Between each core leg of a dry-type transformer and its 277 V secondary winding stands an insulating sleeve on which the aluminium strip is wound taut. The leg is 70 x 115 mm in a window 250 mm high, with wedges 1 mm thick and 50 mm wide at its front and rear; the winding starts 3 mm from the leg on all four sides and is 210 mm high, centred in the window. The sleeve must suit insulation class 220 °C and a 10 kV impulse, with at least 14 mm of surface from winding to leg, and 3,000 are needed a year.

Three millimetres lie between leg and winding, and 1 mm of that belongs to the wedges. This leaves a 2 mm wall, so the sleeve is 72 x 117 mm inside and 76 x 121 mm outside. A 10 kV impulse puts 10/2 = 5 kV/mm across it on average, to be proved by test.

I wind it from sheet insulation of class 220 °C on a mandrel and impregnate it. That gives a closed tube without a seam to break down, and needs no mould.

The height is 246 mm. It stands out 18 mm beyond each end of the winding, so the surface path to the leg is 18 + 2 = 20 mm against the 14 mm asked. It also stops 2 mm short of each yoke, so the sleeve is not pinched when the core is closed.

The outer corners have a 3 mm radius, so that the taut strip does not bend over a sharp edge.

The part in CadQuery (millimetres):

```python
"""Coil former."""

import cadquery as cq

LEG_W = 70
STACK = 115
LEG_PLAY = 1
FORMER_T = 2
FORMER_H = 246
FORMER_R = 1


def girth(off, duct):
    """Width, depth and corner radius of a coil, so far off the leg, drawn out at front and rear by the duct."""
    return LEG_W + 2 * off, STACK + 2 * (off + duct), FORMER_R + off - LEG_PLAY


inside = LEG_PLAY
build = FORMER_T
height = FORMER_H
duct = 0

width, depth, radius = girth(inside + build, duct)
layer = cq.Workplane("XY").box(width, depth, height).edges("|Z").fillet(radius)

width, depth, radius = girth(inside, duct)
bore = cq.Workplane("XY").box(width, depth, height).edges("|Z").fillet(radius)

result = layer.cut(bore)
```
